At the free end of a linear axis a toothed belt, 5 mm wide and 2.4 mm thick, turns back round this part with its teeth inward. The upper run leaves level, its tooth tips 9.5 mm above the axle. The part turns on two 625 bearings (5 x 16 x 5 mm) with a 10 mm shim, 1 mm thick, between their inner rings; the bearings' outer faces lie 5.5 mm each side of the belt's centre plane. On one side a fixed face stands 6 mm from that plane, and a cover's rib comes within 12.8 mm of the axle at the outer end of its adjustment. The belt pulls with up to 204 N and runs at 1250 mm/s, indoors with some dust. We need 200 a year.

This wheel only turns the belt back and drives nothing, so its tread can be smooth. The tooth tips run on it, which makes it 19 mm across. Spread over 19 x 5 mm, 204 N is about 2 MPa on average, little for acetal. I turn it from black rod in one chucking, with the far seat back-bored through the web, so that tread and bearing seats run true to each other.

The track is 6 mm wide, 0.5 mm more than the belt on each side. Flanges of 24 mm stand 2.5 mm above the tread, just over the belt's thickness, and stay 0.8 mm clear of the cover's rib.

The bearings press into 15.92 mm seats. A 1 mm web between them matches the shim and centres it with a 10.4 mm bore. At 10.2 mm wide, the body stays 0.9 mm from the fixed face.

The model, in build123d:

```python
"""Idler."""

from build123d import *

LEAD_IN = 0.3
BEARING_D = 16
SHIM_D, SHIM_T = 10, 1  # DIN 988
WHEEL_W = 10.2
SEAT_D, WEB_BORE = BEARING_D - 0.08, SHIM_D + 0.4  # press fit; the web is trapped between the two outer rings and centres the shim
BELT_W = 5
TRACK_W = BELT_W + 1
IDLER_D, IDLER_RIM_D = 19, 24
outside = [(IDLER_RIM_D / 2, WHEEL_W / 2), (IDLER_RIM_D / 2, TRACK_W / 2), (IDLER_D / 2, TRACK_W / 2)]

half = [(WEB_BORE / 2, SHIM_T / 2), (SEAT_D / 2, SHIM_T / 2), (SEAT_D / 2, WHEEL_W / 2 - LEAD_IN), (SEAT_D / 2 + LEAD_IN, WHEEL_W / 2), *outside]
with BuildPart() as housing:
    with BuildSketch(Plane.XZ):
        Polygon(*[(r, -z) for r, z in half], *reversed(half), align=None)
    revolve(axis=Axis.Z)

result = housing.part
```
